The servo needs a nameplate on its roof. The place for it is a flat raised panel with 10.8 × 16.9 mm of usable face before its edges round off, and corners of about 0.3 mm radius. The panel is moulded glass-filled nylon. People handle the servo with greasy fingers, and the car throws dust and wet grass at it. The nameplate carries no load, but it mustn't lift at the edges. Someone puts it on by hand as the last step of assembly, 100,000 times a year, so leave a little room for error.

A self-adhesive film is enough, since nothing loads it. PET shrugs off grease and water, where paper would soften.

An edge that runs over the panel's rounding would lift, so the film has to stay on the flat. At 9.8 × 15.9 mm it leaves 0.5 mm all round for placing by hand. A twist of 1° alone carries the corners 0.14 mm toward the ends, and a bare hand easily misses by another 0.3 mm, which makes 0.44 mm. A film of 10.5 × 16.5 mm would fill the panel better, but would leave only 0.15 mm at each end and 0.2 mm at each side. The corners have a 0.3 mm radius to follow the panel, and because a sharp corner is the first to peel. The film is 0.1 mm thick.

The outline is cut on the roll with an etched flexible die, through the film but not its backing. It is a cheap tool that suits thin film, and it holds the 0.3 mm corners, to which a steel rule can't be bent.

The part in CadQuery (millimetres):

```python
"""Label."""

import cadquery as cq

label_l, label_w, label_t, label_r = 9.8, 15.9, 0.1, 0.3

result = (
    cq.Workplane("XY")
    .rect(label_l, label_w)
    .extrude(label_t)
    .edges("|Z")
    .fillet(label_r)
)
```
